- Suction head that takes a disc and its sprue from a mould, on two separate vacuums.
- Datum: sprue's axis, x toward the arm; z = 0 on the pads' side.
- Silicone pads with feet 2.4 mm deep, squeezed into slots 0.4 mm narrower, whose end beads snap behind a ledge at z = 1.2: three for the disc on 13.5 mm radius at 0 and ±90 degrees, foot 4.2 wide, with 5.2 mm beads 19 degrees to each side of its middle; two for the sprue on 4.8 mm radius at ±75, foot 3.0 wide, with 3.7 mm beads 30 degrees to each side.
- Arm's tip: flat, at z = 4, from an edge that slants from (34.9, -14.2) to (43.8, 16.6). A shoulder rises from it to z = 0 and bounds the tail along (43.8, 16.8), (56.0, 13.3) and (47.2, -17.7), with a 2.3 mm radius in its corner. The tip has 4.5 mm holes at (44.5, -9.4) and (49.0, 10.1), and dowel holes, 3 mm at (46.7, 0.3) and 2.5 mm at (38.7, -12.1).
- In front of the tail: a clamp bar, whose M4 threads take the screws that come through the tip from behind.
- Disc vacuum: hollow M4 bolt at (30.5, 0). Sprue vacuum: M5 nipple in the edge at (17.4, 13).
- Behind: a bonded thin sheet, and a blow nozzle with M2 screws at (-0.5, ±9) that blows across the sprue's axis. Fibre sensor, 1.4 mm, at (8, 0).
- Jam: 220 N along z at the axis.
- 200 a year.

The mould leaves little room, so the head should be flat. The M5 nipple in its edge sets the thickness: 7 mm leaves 1 mm of metal on each side of the thread.

Air ways 1.5 and 2 mm wide and 1.6 deep are milled into the back, where the bonded sheet closes them. The two vacuums must cross once. There the disc's way runs in front, under the pad at 0 degrees, with 1.4 mm of metal between the two. Round the hollow bolt I sink a ring chamber of 5.5 mm, so its cross hole is open at any angle.

Opposite the arm a 4.4 mm notch runs in to the sprue's axis, where the sensor points.

The tail is stepped to 4 mm and lies on the arm's tip. In a jam it sees 220 N x 37 mm over 32 x 4² / 6 mm³, or 95 MPa. 7075-T6 takes that with ease. Screws clamp the tail, and two pressed dowels set its place and angle. Hard anodising protects the faces from wear.

The model, in build123d:

```python
"""Head plate."""

import math
from collections import namedtuple
from build123d import *

PITCH = {2: 0.4, 2.5: 0.45, 3: 0.5, 4: 0.7, 5: 0.8, 6: 1, 8: 1.25, 9.73: 0.907, 10: 1.5, 12: 1}  # 9.73 is G1/8, 12 is M12 x 1
CLEARANCE = {2: 2.4, 2.5: 2.9, 3: 3.4, 4: 4.5, 5: 5.5, 6: 6.6, 8: 9}
COUNTERBORE = {3: (6, 3.5), 4: (8, 4.5), 5: (10, 5.5)}
COUNTERSINK = 2.24  # head of ISO 10642, in screw diameters
UNDERSIZE, DOWEL_PLAY = 0.02, 0.02  # of the reamer, for an m6 dowel that only its fit holds, and over size in the piece that it locates
UP = (0, 0, 1)
DOWN = (0, 0, -1)
Holes = namedtuple("Holes", "kind size at way depth through run_out", defaults=(False, 2))


def polar(r, angle, z=0):
    return (r * math.cos(math.radians(angle)), r * math.sin(math.radians(angle)), z)


def at_z(points, z):
    return [(p[0], p[1], z) for p in points]


TIP_X, TIP_T, LAP_T = -28.5, 8, 4
PARTING = TIP_X + LAP_T
LAP_R = 2.5
SEAM_X = -149.5
TIP_TOP = 348.5
LAP_X = -162
LAP_Y = 316.5
ROW_AT, ROW_PITCH, ROW_ANGLE = (-156.8, 331.3), 10, 93  # the holes in the tip
ROW = [(ROW_AT[0] + polar(k * ROW_PITCH, ROW_ANGLE)[0], ROW_AT[1] + polar(k * ROW_PITCH, ROW_ANGLE)[1]) for k in (1, 0, -1, -2)]
TIP_SCREWS = Holes("clear", 4, at_z(ROW[0:3:2], TIP_X + TIP_T), DOWN, TIP_T, True)
TIP_DOWEL = Holes("ream", 2.5 + DOWEL_PLAY, [(-152.5, 345.5, PARTING)], UP, 2.8)  # a second dowel, blind on both sides, sets the head's angle
HEAD_AT = (-112, 344.5)
HEAD_ANGLE = 196
HEAD_T = 7
HEAD_FORK, HEAD_SHOULDER, HEAD_NECK, NOTCH_W = [(-6.5, 2.2), (-9.5, 7), (-9.5, 15), (-7.5, 17)], (9.5, 17), (27, 8.2), 4.4
NECK_R, THROAT, THROAT_R = 10, (-145, 327.5), 11
DISC_PAD = (13.5, 19, 8, 3.8, 9, 2.2, 5)  # radius, half angle, width, foot, height, holes, the beads' seats
SPRUE_PAD = (4.8, 30, 4.4, 2.6, 7.5, 1.4, 3.5)
DISC_PADS = (-90, 0, 90)
SPRUE_PADS = (-75, 75)
PAD_FOOT = 2.4
PAD_LEDGE = 1.2
CHANNEL_W = 2
SPRUE_CHANNEL_W = 1.5
CHANNEL_DEPTH = 1.6
BANJO_X = 30.5
PROBE_X = 8
PROBE_D = 1
PORT_AT, PORT_DEPTH, NOZZLE_SCREWS = 0.45, 4.5, [(-0.5, k * 9) for k in (-1, 1)]
EDGE_ANGLE = math.degrees(math.atan2(HEAD_SHOULDER[1] - HEAD_NECK[1], HEAD_NECK[0] - HEAD_SHOULDER[0]))
PORT_WAY = polar(-1, 90 - EDGE_ANGLE)
PORT = (*(a + PORT_AT * (b - a) for a, b in zip(HEAD_SHOULDER, HEAD_NECK)), HEAD_T / 2)
PORT_END = tuple(p + (PORT_DEPTH + 0.5) * w for p, w in zip(PORT[:2], PORT_WAY))
HANGING = (Align.CENTER, Align.CENTER, Align.MAX)


def mouths(holes, sunk=0):
    """A place at each hole's mouth, with z pointing out of it."""
    way = Vector(holes.way)
    return [Plane(Vector(p) + way * sunk, z_dir=-way).location for p in holes.at]


def drill(*tables):
    for h in tables:
        with Locations(*mouths(h)):
            Cylinder((h.size if h.kind in ("drill", "flat", "ream", "bore", "tap") else CLEARANCE[h.size]) / 2, h.depth, align=HANGING, mode=Mode.SUBTRACT)
            if h.kind == "tap" and not h.through:
                Cylinder((h.size - PITCH[h.size]) / 2, h.depth + h.run_out * PITCH[h.size], align=HANGING, mode=Mode.SUBTRACT)
            if h.kind == "cbore":
                Cylinder(COUNTERBORE[h.size][0] / 2, COUNTERBORE[h.size][1], align=HANGING, mode=Mode.SUBTRACT)
            if h.kind == "csink":
                Cone(h.size / 2, COUNTERSINK * h.size / 2, (COUNTERSINK - 1) * h.size / 2, align=HANGING, mode=Mode.SUBTRACT)


HEAD = Location((*HEAD_AT, TIP_X), (0, 0, HEAD_ANGLE))


def on_head(point):
    """A point of the arm, in the head's own x and y."""
    p = Plane(HEAD).to_local_coords(Vector(point[0], point[1], TIP_X))
    return (p.X, p.Y)


HEAD_SCREWS = Holes("clear", 4, at_z([on_head(p) for p in TIP_SCREWS.at], 0), UP, LAP_T, True)
HEAD_DOWELS = [Holes("ream", 3 - UNDERSIZE, [(*on_head(ROW_AT), 0)], UP, LAP_T, True), Holes("ream", 2.5 - UNDERSIZE, [(*on_head(TIP_DOWEL.at[0]), LAP_T)], DOWN, TIP_DOWEL.depth)]
HEAD_BANJO = Holes("clear", 4, [(BANJO_X, 0, 0)], UP, HEAD_T, True)
HEAD_CHAMBER = Holes("flat", 5.5, at_z(HEAD_BANJO.at, HEAD_T), DOWN, 3)  # a ring of air round the banjo bolt, so its cross hole is open at any angle
HEAD_PROBE = Holes("drill", PROBE_D + 0.5, [(PROBE_X, 0, 0)], UP, HEAD_T, True)
HEAD_NOZZLE = Holes("tap", 2, at_z(NOZZLE_SCREWS, 0), UP, HEAD_T, True)
HEAD_SUCTION = [Holes("flat", pad[6], [polar(pad[0], a + k * pad[1], HEAD_T) for a in angles for k in (-1, 1)], DOWN, HEAD_T - PAD_LEDGE) for pad, angles in ((DISC_PAD, DISC_PADS), (SPRUE_PAD, SPRUE_PADS))]
HEAD_PORT = Holes("tap", 5, [PORT], PORT_WAY, PORT_DEPTH - 0.5, run_out=1.5)  # the disc's air way lies behind the drill's point


def head_outline(tail=True):
    upper = [(0, NOTCH_W / 2), *HEAD_FORK, HEAD_SHOULDER]
    top, bottom = on_head((SEAM_X + 0.1, TIP_TOP)), on_head((SEAM_X + 0.1, LAP_Y))
    throat, neck = on_head(THROAT), (HEAD_NECK[0], -HEAD_NECK[1])
    lap = [on_head((LAP_X, LAP_Y)), on_head((LAP_X, TIP_TOP))] if tail else []
    with BuildSketch() as outline:
        Polygon(*[(x, -y) for x, y in upper], neck, top, *reversed(lap), bottom, throat, HEAD_NECK, *reversed(upper), align=None)
        for corner, r in ((neck, NECK_R), (throat, THROAT_R), (HEAD_NECK, NECK_R), *[(p, LAP_R) for p in lap[:1]]):
            fillet(outline.vertices().sort_by_distance((*corner, 0))[0], r)
        Circle(NOTCH_W / 2, mode=Mode.SUBTRACT)
    return outline.sketch


def head_lap():
    """Where the arm's tip lies behind the head's tail."""
    with BuildSketch() as lap:
        Polygon(*[on_head(p) for p in ((SEAM_X + 0.1, LAP_Y - 5), (SEAM_X + 0.1, TIP_TOP + 5), (LAP_X - 5, TIP_TOP + 5), (LAP_X - 5, LAP_Y - 5))], align=None)
    return lap.sketch


def kidney(pad, width, angles=(0,)):
    with BuildSketch() as outline:
        for a in angles:
            SlotArc(Edge.make_three_point_arc(*[polar(pad[0], a + k * pad[1]) for k in (-1, 0, 1)]), width)
    return outline.sketch


PAD_REACH, SPRUE_REACH = DISC_PADS[2] + DISC_PAD[1], SPRUE_PADS[1] + SPRUE_PAD[1]
RISER_AT = (PORT_END[0] + 1.4, PORT_END[1] - 0.6)
CHANNEL_ARCS = [(CHANNEL_W, DISC_PAD[0], -PAD_REACH, -DISC_PAD[1]), (CHANNEL_W, DISC_PAD[0], DISC_PAD[1], PAD_REACH), (SPRUE_CHANNEL_W, SPRUE_PAD[0], -SPRUE_REACH, SPRUE_REACH)]
CHANNEL_RUNS = [
    (CHANNEL_W, [(BANJO_X, 0), (21, -4.4), polar(DISC_PAD[0], -DISC_PAD[1])[:2]]),
    (SPRUE_CHANNEL_W, [RISER_AT, (17.5, 3), (15.5, 0), (10.8, 0), (8.5, 3), polar(SPRUE_PAD[0], SPRUE_PADS[1] - SPRUE_PAD[1])[:2]]),
]
HEAD_RISER = Holes("drill", SPRUE_CHANNEL_W, [(*RISER_AT, HEAD_T)], DOWN, HEAD_T / 2)


def head_channels():
    with BuildSketch() as channels:
        for width, r, a0, a1 in CHANNEL_ARCS:
            SlotArc(Edge.make_three_point_arc(polar(r, a0), polar(r, (a0 + a1) / 2), polar(r, a1)), width)
        for width, run in CHANNEL_RUNS:
            for a, b in zip(run, run[1:]):
                SlotCenterPoint((Vector(a) + Vector(b)) / 2, b, width)
    return channels.sketch


with BuildPart() as head:
    extrude(head_outline(), HEAD_T, UP)
    extrude(head_lap().moved(Pos(0, 0, LAP_T)), HEAD_T, UP, mode=Mode.SUBTRACT)
    for pad, angles in ((DISC_PAD, DISC_PADS), (SPRUE_PAD, SPRUE_PADS)):
        extrude(kidney(pad, pad[3], angles), PAD_FOOT, UP, mode=Mode.SUBTRACT)
    extrude(kidney(DISC_PAD, CHANNEL_W), PAD_FOOT + CHANNEL_DEPTH, UP, mode=Mode.SUBTRACT)  # carries the disc's vacuum past the sprue's, in front of it
    with BuildSketch(Plane.XY.offset(HEAD_T)):
        add(head_channels())
    extrude(amount=-CHANNEL_DEPTH, mode=Mode.SUBTRACT)
    drill(HEAD_SCREWS, *HEAD_DOWELS, HEAD_BANJO, HEAD_CHAMBER, HEAD_PROBE, HEAD_NOZZLE, *HEAD_SUCTION, HEAD_PORT, HEAD_RISER)

result = head.part
```
